- Keeps the live underside of a drone's speed controller off the metal frame below it.
- Datum: centre of the board stack, x toward the tail.
- The board spans x = -21.5 to 23.5 and is 37 mm wide, at up to 25.2 V.
- Four M3 screws pass through on a 20 mm square. Steel nuts stand 1.4 mm above the frame round these screws, and four more at x and y ±16.6. This part lies on top of all eight.
- Soft grommets, 5.4 mm across, press on it from above at each screw.
- A coil under the middle of the board's front edge needs a clear space 5 mm deep and 11 mm wide.
- Every tenth of a millimetre here raises the whole stack.
- It sees vibration, and warmth from the board.
- 3,000 a year.

At 25 V almost any plastic film insulates. What matters is that nuts and solder points don't wear through it, and that it adds little height. I take polycarbonate film, 0.25 mm thick: stiff enough to lie flat across the nuts, tough, and at ease with a warm board.

The sheet follows the board's length and is 37.6 mm wide, 0.3 mm beyond each side, so the board's long edges don't look straight down at the frame. Its corners are rounded to 2 mm.

Four 3.2 mm holes fit the screws closely. The grommets are wider than the holes and hold the film down on the nuts, so it needs no adhesive. A notch in the front edge, 5 x 11 mm, leaves the coil its room.

The part is flat and all its features go right through, so one stroke of a steel-rule die cuts it complete.

The model, in CadQuery:

```python
"""Insulator."""

import cadquery as cq

M3_HOLE = 3.2
STACK_PITCH = 20  # 20 x 20 board stack
BOARD_CORNER = 2
INSULATOR_T = 0.25
INSULATOR_NOTCH = (5, 11)
ESC_X, ESC_W = (-21.5, 23.5), 37


def mirrored(half):
    """A closed outline from its half on the +y side."""
    return [*half, *[(x, -y) for x, y in reversed(half) if y]]


INSULATOR = [
    (ESC_X[0] + INSULATOR_NOTCH[0], INSULATOR_NOTCH[1] / 2),
    (ESC_X[0], INSULATOR_NOTCH[1] / 2),
    (ESC_X[0], ESC_W / 2 + 0.3),
    (ESC_X[1], ESC_W / 2 + 0.3),
]

result = (
    cq.Workplane("XY")
    .polyline(mirrored(INSULATOR))
    .close()
    .extrude(INSULATOR_T)
    .edges("|Z")
    .fillet(BOARD_CORNER)
    .faces(">Z")
    .workplane(origin=(0, 0, 0))
    .rarray(STACK_PITCH, STACK_PITCH, 2, 2)
    .hole(M3_HOLE)
)
```
